Hanging a robot's leg from its hip servo is the job of this plate, which closes the top of a hollow leg 18.4 mm wide and 30 mm deep. With the hip axis as datum, a two-armed servo horn lies fore and aft on its upper face and takes a 2 × 8 mm tapping screw 8.2 mm in front of the axis and another 8.2 mm behind, through arms 1.5 mm thick and 4.8 mm wide there; a 3 mm plywood block lies against the underside, a centre screw with a 3.2 mm head is driven up through the axis from inside the leg, and the 3 mm walls have 3.2 mm wide notches at 0 and 6 mm either way in each side and 3 mm either way in front and rear. On one foot the joint sees 0.07 N m of sideways tilt; it is used indoors, and 600 are made a year.

Sideways tilt is the awkward load, because the horn runs fore and aft and is narrow. Pivoting on the arm's edge, 2.4 mm from the screws, 0.07 N m pulls with up to 29 N, or about 15 N a screw.

The plate is laser-cut from 3 mm birch plywood. With the block glued underneath, the screws bite in 6 mm of wood. The pilots are 1.5 mm for 2 mm screws, in line with the horn's holes.

The 4.6 mm centre hole passes the 3.2 mm screw head and its driver from below. Ten 3 × 3 mm fingers, three on each side and two at each end, lock into the walls, so the load reaches all four of them and the joint does not rely on one glue line.

The model, in FreeCAD:

```python
"""Leg top."""

import FreeCAD as App
import Part
from FreeCAD import Vector


def row(count, pitch, middle=0.0):
    """Evenly spaced places about a middle."""
    return [middle + (k - (count - 1) / 2) * pitch for k in range(count)]


def both(distance):
    return [-distance, distance]


T = 3  # birch plywood
PILOT = 1.5  # for 2 mm screws
LEG_W = 18.4
LEG_D = 30
LEG_ROOM_W, LEG_ROOM_D = LEG_W - 2 * T, LEG_D - 2 * T
LEG_TOP_FINGERS, LEG_END_FINGERS = row(3, 2 * T), row(2, 2 * T)
DRIVER_HOLE = 4.6  # passes a 2 mm screw's head and its driver
ARM_HOLES = row(6, 2, 9.2)
HIP_SCREW_Y = ARM_HOLES[2]


def grid(xs, ys):
    return [(x, y) for x in xs for y in ys]


def fingers(xs, ys, width, height):
    return [Part.makeBox(width, height, T, Vector(x - width / 2, y - height / 2, 0))
            for x, y in grid(xs, ys)]


def holes(xs, ys, diameter):
    return [Part.makeCylinder(diameter / 2, T, Vector(x, y, 0)) for x, y in grid(xs, ys)]


def horn_holes():
    return holes([0], [0], DRIVER_HOLE) + holes([0], both(HIP_SCREW_Y), PILOT)


top = Part.makeBox(LEG_ROOM_W, LEG_ROOM_D, T, Vector(-LEG_ROOM_W / 2, -LEG_ROOM_D / 2, 0))
top = top.multiFuse(
    fingers(both(LEG_W / 2 - T / 2), LEG_TOP_FINGERS, T, T)
    + fingers(LEG_END_FINGERS, both(LEG_D / 2 - T / 2), T, T)
).removeSplitter()
top = top.cut(horn_holes())

result = top
Part.show(result)
```
